Close the rear of a stepper motor and carry its rear bearing, 40 mm outside and 12 mm wide, which starts level with the stator stack's rear face, the datum. The bearing must stay true to the stack's 49 mm bore (air gap 0.1 mm), slide axially under a 90 N spring that needs 2 mm plus a 0.5 mm shim, and not creep round; it carries 100 N across. The rotor ends 6 mm inside the bore, and its shaft 0.7 mm behind the bearing. Four M4 screws, 24 mm off centre and 38 mm out, arrive from the stack and reach 15.1 mm past it. Finished wiring fills an eight-sided ring, 26 to 38.7 mm off the axis and 13.7 mm high. Its leads leave toward a lower corner through a grommet 9.4 mm wide, with side tongues 2.2 mm thick and 1.2 mm proud, 41.8 mm off the axis. An M3 earth terminal, 3.7 mm high, must stay within the outline, the stack's 85.9 mm square, whose corner channels leave flats 56 mm wide. Yearly need: 5,000.

I want the rim, the 48.99 mm spigot and the bearing seat turned in one chucking, because the air gap depends on them. So the seat is a blind pocket open to the stack, with its floor 14.5 mm behind the datum: 12 for the bearing, 2 for the spring and 0.5 for the shim. A groove 42.5 mm across takes an O-ring of 1.5 mm cord. The 1.25 mm beside the bearing squeezes it by a sixth, enough to stop creep while the ring still slides.

The body is die cast in A380, with a 2.7 mm floor over the wiring. The lead exit is a notch open to the stack, so the bell goes on over finished wiring, and its grooves take the grommet's tongues. The M4 threads start behind a cored lead 5 mm deep, which leaves 10.1 mm engaged, 2.5 diameters. A step 4.2 mm deep, milled to bare metal for contact, sinks the earth terminal in a lower lobe.

The part in CadQuery (millimetres):

```python
"""Rear bell. z = 0 lies on the stator stack's rear face, and +z points away from the stack.

REAR_BEARING_AT and O_RING_AT count from the motor's mounting face, which lies STACK_END in front of that.
"""

import math
import cadquery as cq

SIDE = 85.9
FLAT = 56  # width of each flat, between the corner channels
CORNER_R = 4
CHANNEL_R = 7
FRONT_LEN = 20.5
STACK_LEN = 118  # built to height within 0.25 in the bonding press, with a few sheets more or fewer
REAR_LEN = 17.2
STACK_END = FRONT_LEN + STACK_LEN
TIE_ACROSS = 24
TIE_OUT = 38
TIE_D = 4
TIE_LEAD = 5  # depth of the cored lead before the thread
DRAFT = 1  # on the outer walls
CORE_DRAFT, PIN_DRAFT = 2.3, 1.5
STOCK = 0.5  # on machined faces
LEAD_IN = 0.4
EDGE_R = 0.8  # round the rear face
POCKET, POCKET_R = 39.6, 4  # axis to the walls of the eight-sided room for the end turns
REAR_WALL = 2.7
SPIGOT_LEN = 2.5  # centres each bell in the stator bore
SPIGOT_PLAY = 0.01  # at the least
SPIGOT_RELIEF = 0.4  # the spigot runs on past the stack face, so that its root radius clears the bore's sharp edge
CAST_FILLET = 1
SAVER_AT = (23.3, 38.2)  # cored holes in the lobes that carry no tie screw
SAVER_D = 4.6
REAR_SAVER_DEPTH = 10
BEARING_OD = 40
BEARING_W = 12
HOUSING_D = BEARING_OD + 0.01  # H7
REAR_BEARING_AT = 138.5
O_RING_ID, O_RING_CORD = 39.5, 1.5
O_RING_AT, O_GROOVE_W = 143, 2.1
WAVE_LAND_ID = 31
WAVE_ROOM = 2  # free height 3.4, which gives 90 N
SHIM_T = 0.5
BORE = 49
YOKE_AT = 37  # axis to the back of the winding slots
EXIT_ANGLE = 225  # seen from the rear: the leads leave sideways into a lower corner channel
EXIT_W, EXIT_R = 9.4, 0.6  # a notch that is open to the stack, so that the bell goes on and off over the finished wiring
TONGUE_AT, TONGUE_T, TONGUE_OUT = 41.8, 2.2, 1.2  # the grommet's tongues run in grooves of the notch
GROMMET_TO = 44.3
EARTH_AT, EARTH_ANGLE = (24, -38.8), 35
STEP_R, STEP_LEN, STEP_DEPTH = 3.5, 10, 4.2
EARTH_D = 3


def slope(length, angle):
    return length * math.tan(math.radians(angle))


def quarters(x, y):
    """A point and its copies at each quarter turn."""
    return [(x, y), (-y, x), (-x, -y), (y, -x)]


def frame_outline():
    """The square with its four corner channels."""
    inner = cq.selectors.BoxSelector((-FLAT / 2 - 1, -FLAT / 2 - 1, -1), (FLAT / 2 + 1, FLAT / 2 + 1, 1))
    return (
        cq.Sketch()
        .rect(SIDE, FLAT)
        .rect(FLAT, SIDE)
        .clean()
        .vertices(inner)
        .fillet(CHANNEL_R)
        .reset()
        .vertices(">X or <X or >Y or <Y")
        .fillet(CORNER_R)
        .reset()
    )


def octagon(apothem, corner_r):
    return (
        cq.Sketch()
        .rect(2 * apothem, 2 * apothem)
        .rect(2 * apothem, 2 * apothem, angle=45, mode="i")
        .vertices()
        .fillet(corner_r)
        .reset()
    )


def cone(d, z0, z1, angle):
    """A round feature that is d across at z0 and narrows toward z1 by its draft."""
    wide, narrow = d / 2, d / 2 - slope(abs(z1 - z0), angle)
    return cq.Solid.makeCone(wide, narrow, abs(z1 - z0), cq.Vector(0, 0, z0), cq.Vector(0, 0, z1 - z0))


def cored_holes(places, d, depth):
    pin = cone(d, -STOCK, depth, PIN_DRAFT)
    return cq.Workplane("XY").pushPoints(places).eachpoint(lambda loc: pin.moved(loc))


SPIGOT_D = BORE - SPIGOT_PLAY
HUB_END = -SPIGOT_LEN - STOCK
HUB_D = SPIGOT_D + STOCK
HUB_CLEAR_D = HUB_D + 2
WAVE_FLOOR = REAR_BEARING_AT + BEARING_W + WAVE_ROOM + SHIM_T - STACK_END
REAR_FLOOR = REAR_LEN - REAR_WALL
EARTH_FACE = REAR_LEN - STEP_DEPTH

# seen from the rear
TIE_PLACES = quarters(TIE_ACROSS, TIE_OUT)
SAVER_PLACES = [p for p in quarters(-SAVER_AT[0], SAVER_AT[1]) if math.dist(p, EARTH_AT) > SAVER_D]


def hub(root):
    """The outside of the bearing hub as cast, from that height to its end."""
    return cone(HUB_D + 2 * slope(root - HUB_END, CORE_DRAFT), root, HUB_END, CORE_DRAFT)


def end_turn_room(floor):
    """The cored room between a bell's wall and its bearing hub."""
    return (
        cq.Workplane("XY", origin=(0, 0, -STOCK))
        .placeSketch(octagon(POCKET, POCKET_R))
        .extrude(floor + STOCK, taper=CORE_DRAFT)
        .faces(">Z")
        .edges()
        .fillet(CAST_FILLET)
        .cut(hub(floor))
        .faces(">Z")
        .edges(cq.selectors.RadiusNthSelector(-1))
        .fillet(CAST_FILLET)
    )


def hub_cuts():
    """What the lathe takes off the stack face, the spigot and the hub's end."""
    r, bore = SPIGOT_D / 2, HOUSING_D / 2
    profile = [
        (bore + LEAD_IN, -SPIGOT_LEN), (r - LEAD_IN, -SPIGOT_LEN), (r, LEAD_IN - SPIGOT_LEN), (r, SPIGOT_RELIEF), (HUB_CLEAR_D / 2, SPIGOT_RELIEF), (HUB_CLEAR_D / 2, 0),
        (SIDE, 0), (SIDE, HUB_END - 1), (0, HUB_END - 1), (0, LEAD_IN - SPIGOT_LEN), (bore, LEAD_IN - SPIGOT_LEN),
    ]
    return cq.Workplane("XZ").polyline(profile).close().revolve(360, (0, 0, 0), (0, 1, 0))


def exit_prism(middle, length, width):
    """A rounded block that narrows from the stack face to the floor."""
    lean = slope(STOCK + REAR_FLOOR, PIN_DRAFT)
    low = cq.Sketch().rect(length, width).vertices().fillet(EXIT_R).reset()
    high = cq.Sketch().rect(length - 2 * lean, width - 2 * lean).vertices().fillet(EXIT_R).reset()
    return (
        cq.Workplane("XY")
        .placeSketch(
            low.moved(cq.Location(cq.Vector(middle, 0, -STOCK))),
            high.moved(cq.Location(cq.Vector(middle, 0, REAR_FLOOR))),
        )
        .loft()
    )


def exit_block(start, end):
    """What fills the lead exit, along +x from start to end, with a tongue on each side."""
    block = exit_prism((start + end) / 2, end - start, EXIT_W)
    return block.union(exit_prism(TONGUE_AT, TONGUE_T, EXIT_W + 2 * TONGUE_OUT))


def earth_step():
    """The step for the earth terminal, open to the lower flat and to the channel."""
    r = STEP_R
    s, c = math.sin(math.radians(EARTH_ANGLE)), math.cos(math.radians(EARTH_ANGLE))
    mouth = (STEP_LEN * c - r * s, STEP_LEN * s + r * c)
    return (
        cq.Workplane("XY", origin=(*EARTH_AT, EARTH_FACE))
        .moveTo(-r, -STEP_LEN)
        .lineTo(-r, 0)
        .tangentArcPoint((-r * s, r * c), relative=False)
        .lineTo(*mouth)
        .lineTo(mouth[0], -STEP_LEN)
        .close()
        .extrude(STEP_DEPTH)
    )


casting = (
    cq.Workplane("XY", origin=(0, 0, -STOCK))
    .placeSketch(frame_outline())
    .extrude(REAR_LEN + STOCK, taper=DRAFT)
    .faces(">Z")
    .edges()
    .fillet(EDGE_R)
    .union(hub(-STOCK))
    .cut(end_turn_room(REAR_FLOOR))
    .cut(exit_block(YOKE_AT - 1, GROMMET_TO + 3).rotate((0, 0, 0), (0, 0, 1), EXIT_ANGLE))
    .cut(cone(WAVE_LAND_ID, WAVE_FLOOR - STOCK, WAVE_FLOOR + STOCK, 30))  # clears the shaft's end
    .cut(cored_holes(SAVER_PLACES, SAVER_D, REAR_SAVER_DEPTH))
    .cut(cored_holes(TIE_PLACES, SAVER_D, TIE_LEAD))
    .cut(cored_holes([EARTH_AT], EARTH_D + 0.6, TIE_LEAD))
)

housing = cq.Workplane("XY", origin=(0, 0, HUB_END)).circle(HOUSING_D / 2).extrude(WAVE_FLOOR - HUB_END)
o_groove = (
    cq.Workplane("XY", origin=(0, 0, O_RING_AT - STACK_END))
    .circle(O_RING_ID / 2 + O_RING_CORD)
    .extrude(O_GROOVE_W / 2, both=True)
)

bell = (
    casting.cut(hub_cuts())
    .cut(housing)
    .cut(o_groove)
    .cut(earth_step())  # milled bright
    .copyWorkplane(cq.Workplane("XY", origin=(0, 0, REAR_LEN)))
    .pushPoints(TIE_PLACES)
    .hole(TIE_D)  # tapped M4
    .pushPoints([EARTH_AT])
    .hole(EARTH_D)  # tapped M3
)

result = bell
```
